Three ceramic pins lift a wafer. Each is gripped by an O-ring lying in a seat in the top of a moving platform. A part on the platform must hold the rings down, so that the pins are drawn down with it.

From the centre of the pin circle, on the platform's top face:
- Pins: 3 mm, radius 17, at 0, 120 and 240°.
- Rings: 6.8 mm outside on the pin, 1.9 mm cord, in seats 8.5 mm wide and 2.1 mm deep. They must stay free to float sideways.
- M3 threads: radius 17, at 60, 180 and 300°.
- A fixed 7.9 mm tube runs through the centre.
- 9.8 mm is free above the platform at the top of travel, screw heads included.
- Pins are changed from above by hand; a ring slips at about 2 N.
- 200 a year.

With only about 2 N at each pin, a flat ring of thin sheet is enough. It is laser cut from 1.21 mm stainless 304 and tumbled to take the burr off edges that the rubber touches. Bare stainless has no coating to flake below a wafer.

The pin holes are 5.4 mm. That is 1.4 mm less than the ring's outside, so the O-ring stays under the sheet while a pin can be pulled out through it. A ring can float 0.85 mm in its seat, and the 3.4 mm screw holes let the keeper sit 0.2 mm off centre, so a pin can come 1.05 mm off the middle of its hole. A 5 mm hole gives it only 1 mm, and it would touch the keeper in the last 0.05 mm of its float. At 5.4 mm it has 1.2 mm and stays 0.15 mm clear. The seat is 0.2 mm deeper than the cord, so the keeper lies on the platform and does not pinch the rings.

The ring runs from radius 10 to 24 and leaves 4.3 mm of sheet on both sides of each pin hole. The open centre clears the tube by 6 mm. With its screw heads it stands 3.6 mm high.

CAD program (build123d, mm):

```python
"""Keeper."""

from math import cos, radians, sin
from build123d import *

THIN = 1.21
CLEAR = {3: 3.4, 4: 4.5, 5: 5.5}
KEEPER_HOLE = 5.4
PIN_R = 17


def polar(radius, *angles):
    return [(radius * cos(radians(a)), radius * sin(radians(a))) for a in angles]


PINS, KEEPER_SCREWS = polar(PIN_R, 0, 120, 240), polar(PIN_R, 60, 180, 300)


def discs(*patterns):
    """Round holes to cut, as pairs of diameter and places."""
    with BuildSketch() as s:
        for d, places in patterns:
            with Locations(*places):
                Circle(d / 2)
    return s.sketch


with BuildPart() as p:  # draws the pins down by their rings
    with BuildSketch():
        Circle(PIN_R + 7)
        Circle(PIN_R - 7, mode=Mode.SUBTRACT)
        add(discs((KEEPER_HOLE, PINS), (CLEAR[3], KEEPER_SCREWS)), mode=Mode.SUBTRACT)
    extrude(amount=THIN)

result = p.part
```
